A stereo viewer on a surgeon's console tilts on a hinge, and its optics need a housing; 20 a year. Distances run forward from the hinge's axis. The hinge ends in an upright plate at 27 mm, 84 mm wide and reaching from 10 mm above to 22 mm below the axis, with four M5 screws 34 mm to each side, 3 mm above and 16 mm below the axis. They reach through the housing into the optics, so the optics' 1.3 kg hangs on the hinge, with only the housing's back wall between them. The optics are 100 mm wide and reach from 10 mm above to 30 mm below the axis; from 130 to 225 mm they grow to 124 mm wide, 18 mm above and 45 mm below. They go in from the front. An eyepiece, 152 mm wide and reaching from 52 mm above to 62 mm below, is glued to the housing's rim and closes the front at 235 mm; the optics' two 36 mm barrels run on through 37 mm holes in it. A cable enters at the back, 38 mm below the axis. The hinge slips at 9 N m, which limits a forehead's push up or down, 310 mm out, to 29 N, the viewer's own weight left out, until the hinge meets an end stop. It does not limit a push straight in.

With the optics bolted through to the hinge, the housing bears only the eyepiece and a forehead's push; steel sleeves in its back take the screws' clamping. Up or down the push is light, and at an end stop the eyepiece gives 0.5 mm and then rests on the optics' barrels. Straight in I take 100 N, twice a head's weight. Even if it reached the hinge plate only at its two sides, 16 mm in from the housing's, the back would see 6 x 50 x 16 / (32 x 2.4²) = 26 MPa, and printed ABS bears about 30 MPa. The screws' holes end 2.9 mm inside the plate's sides, where the optics keep the wall flat, so they take nothing from that section. A 2.4 mm wall of ABS is enough for these pushes, and at this volume I print and paint it.

It is a shell, open at the front so that the optics slide in, and closed at the back by a wall that lies between the hinge plate and the optics. The optics' four screws hold it there, so the housing needs none of its own. In plain 5.5 mm holes the ABS would take the screws' whole force: an M5 drawn up to 5 N m pulls about 5 kN, which on a 14 mm circle round its hole is 38 MPa, close to the 40 MPa at which ABS yields. The wall would creep, the screws slacken and the optics sag. So the four holes are 10.2 mm, for steel sleeves 10 mm outside, 5.5 mm inside and 2.4 mm long, which take the force from plate to optics. The sleeves are glued in flush with the wall's inner face; the outer face is rubbed down to them and stays unpainted under the plate, so that no thick spot of plastic is squeezed first. The back also has an 8 mm hole for the cable.

The outline follows the optics: 116 mm wide at the back, where about 3.5 mm stay free above them, and 152 mm at the front, the same as the eyepiece's plate. The belly drops to 83 mm below the axis at mid-length. Corners are rounded to 14 mm, and the changes of slope are blended, so the outside wipes clean.

The part in build123d (millimetres):

```python
"""Viewer housing."""

import math
from functools import cache
from build123d import *

LIMITER = 10  # the steel sleeves that take the M5 screws' clamping force through the plastic
COVER_WALL = 3
ADD = Mode.ADD
CUT = Mode.SUBTRACT
X = Vector(1, 0, 0)
Z = Vector(0, 0, 1)
HERE = Location()
STANDING = (Align.CENTER, Align.CENTER, Align.MIN)
FRONT = Plane.YZ  # a front view: y and z, its normal along x


def aim(point, way):
    """A frame at point whose z runs along way."""
    way = Vector(way).normalized()
    across = Z if abs(way.X) > 0.9 else X
    return Plane(Vector(point), across - way * across.dot(way), way).location


def grid(xs, ys, zs):
    xs, ys, zs = (v if isinstance(v, (tuple, list)) else [v] for v in (xs, ys, zs))
    return [Vector(x, y, z) for x in xs for y in ys for z in zs]


def both(size, about=0):
    return about - size, about + size


def rods(d, points, way, length, mode=ADD, at=HERE):
    with Locations(*(at * aim(p, way) for p in points)):
        Cylinder(d / 2, length, align=STANDING, mode=mode)


def holes(d, points, way, depth, at=HERE):
    rods(d, points, way, depth, CUT, at)


def rectangle(us, vs, r=0):
    return [(us[0], vs[0], r), (us[1], vs[0], r), (us[1], vs[1], r), (us[0], vs[1], r)]


def control_points(ring):
    """For each corner (point, radius) of a ring: where its arc starts, the corner, where it ends, and the arc's weight."""
    count, net = len(ring), []
    sides = [[ring[(k + step) % count][0] - p for step in (-1, 1)] for k, (p, _) in enumerate(ring)]
    halves = [math.radians(a.get_angle(b)) / 2 for a, b in sides]
    runs = [r / math.tan(half) for (_, r), half in zip(ring, halves)]
    for k, ((p, r), (a, b)) in enumerate(zip(ring, sides)):
        run = r and runs[k] * min(1, 0.98 * a.length / (runs[k] + runs[k - 1]), 0.98 * b.length / (runs[k] + runs[(k + 1) % count]))
        net.append((p + a.normalized() * run, p, p + b.normalized() * run, math.sin(halves[k])))
    return net


def moved_in(rows, wall):
    """The control points of a cover's inner face."""
    out, rise = [], sum((b - a for a, b in zip(rows[0], rows[-1])), Vector())
    for i, row in enumerate(rows):
        winding, new = math.copysign(1, ring_axis(row).dot(rise)), []
        for k, p in enumerate(row):
            edges, moves = (p - row[k - 1], row[(k + 1) % len(row)] - p), []
            runs = [(rows[j + 1][k] - rows[j][k]).normalized() for j in (i - 1, i) if 0 <= j < len(rows) - 1]
            for run in runs:
                a, b = (run.cross(edge).normalized() * winding for edge in edges)
                moves.append((a + b) * (wall / (1 + a.dot(b))))
            move, crease = (moves[0] + moves[-1]) / 2, runs[0].cross(runs[-1])
            if crease.length > 0.02:
                move += sum((u * (moves[1] - moves[0]).cross(v).dot(crease) for u, v in (runs, runs[::-1])), Vector()) / (2 * crease.dot(crease))
            new.append(p + move)
        out.append(new)
    return out


def ring_axis(points):
    return sum((p.cross(q) for p, q in zip(points, points[1:] + points[:1])), Vector()).normalized()


def run_out(row, before, rim, past):
    """A row of points, run on from the row before to a plane that lies past the rim."""
    axis = ring_axis(rim)
    axis *= math.copysign(1, axis.dot(row[0] - before[0]))
    return [p + (p - q) * ((past - (p - rim[0]).dot(axis)) / (p - q).dot(axis)) for p, q in zip(row, before)]


def skin(rings, blend=0, wall=0, closed=True, past=4):
    """A loft through rings of rounded corners (point, radius). blend: how far each inner ring's crease is rounded, one size or one a ring. With wall: the room inside."""
    nets, count = [control_points(ring) for ring in rings], len(rings[0])
    weights = [w for corner in nets[len(nets) // 2] for w in (1, corner[3], 1)]
    nets = [[p for corner in net for p in corner[:3]] for net in nets]
    strips = [s for k in range(count) for s in ([3 * k, 3 * k + 1, 3 * k + 2], [3 * k + 2, (3 * k + 3) % (3 * count)]) if len(s) == 2 or rings[0][k][1]]

    def toward(i, j, size):
        share = min(size * len(nets[i]) / sum((p - q).length for p, q in zip(nets[i], nets[j])), 0.48)
        return [p + (q - p) * share for p, q in zip(nets[i], nets[j])]

    rows, bands = [nets[0]], []
    for i, size in enumerate([*(blend if isinstance(blend, (tuple, list)) else [blend] * (len(nets) - 2)), 0], 1):
        bands.append(slice(len(rows) - 1, len(rows) + 1))
        if size:
            bands.append(slice(len(rows), len(rows) + 3))
        rows += [toward(i, i - 1, size), nets[i], toward(i, i + 1, size)] if size else [nets[i]]
    if wall:
        rows = moved_in(rows, wall)
    bands, faces = [rows[span] for span in bands], []
    if wall:
        bands[:0] = [[run_out(rows[0], rows[1], nets[0], past), rows[0]]]
        if not closed:
            bands.append([rows[-1], run_out(rows[-1], rows[-2], nets[-1], past)])
        elif abs((nets[-1][0] - nets[-2][0]).dot(ring_axis(nets[-1]))) > 0.01:
            bands[-1][-1] = run_out(rows[-1], rows[-2], nets[-1], -wall)
    for band in bands:
        for strip in strips:
            p = [[net[c] for c in strip] for net in band]
            if len(band) == len(strip) == 2 and abs((p[0][1] - p[0][0]).cross(p[1][0] - p[0][0]).normalized().dot(p[1][1] - p[0][0])) < 1e-7:
                faces.append(Face(Wire.make_polygon([*p[0], *p[1][::-1]])))
            else:
                faces.append(Face.make_bezier_surface(p, [[weights[c] for c in strip]] * len(band)))
    ridges = [i for i, s in enumerate(strips) if len(s) == 2 and not rings[0][s[0] // 3][1]]
    for net in (bands[0][0], bands[-1][-1]):
        rim = [Edge.make_line(net[s[0]], net[s[1]]) if len(s) == 2 else Edge.make_bezier(*(net[c] for c in s), weights=[weights[c] for c in s]) for s in strips]
        if len(ridges) == 2:  # a drafted end: two flats that meet at the parting
            ridge = Edge.make_line(*(net[strips[i][0]] for i in ridges))
            faces += [Face(Wire([*half, ridge])) for half in (rim[ridges[0]:ridges[1]], rim[ridges[1]:] + rim[:ridges[0]])]
        else:
            faces.append(Face(Wire(rim)))
    return Solid(Shell(faces))


def ring_of(corners, height, plane=Plane.XY):
    """An outline as a ring at that height over the plane; height may be a function of u and v."""
    return [(plane.from_local_coords((u, v, height(u, v) if callable(height) else height)), r) for u, v, r in corners]


def cover(rings, blend, closed=True, wall=COVER_WALL):
    """A shell of even wall, open at its first ring."""
    add(skin(rings, blend))
    add(skin(rings, blend, wall, closed), mode=CUT)


VIEWER_BACK, VIEWER_FRONT, VIEWER_WALL, VIEWER_SCREWS = 27, 235, 2.4, grid(22, both(34), (-16, 3))


@cache
def make_viewer_housing():
    rows = ((VIEWER_FRONT, 76, -62, 52), (VIEWER_FRONT - 70, 76, -76, 44), (115, 70, -84, 22), (VIEWER_BACK, 58, -56, 16))
    with BuildPart() as housing:
        cover([ring_of(rectangle(both(half), (low, high), 14), x, FRONT) for x, half, low, high in rows], 10, wall=VIEWER_WALL)
        holes(LIMITER + 0.2, VIEWER_SCREWS, X, 8)  # the sleeves are glued in
        holes(8, [(VIEWER_BACK, 0, -38)], X, 3)
    return housing.part


result = make_viewer_housing()
```
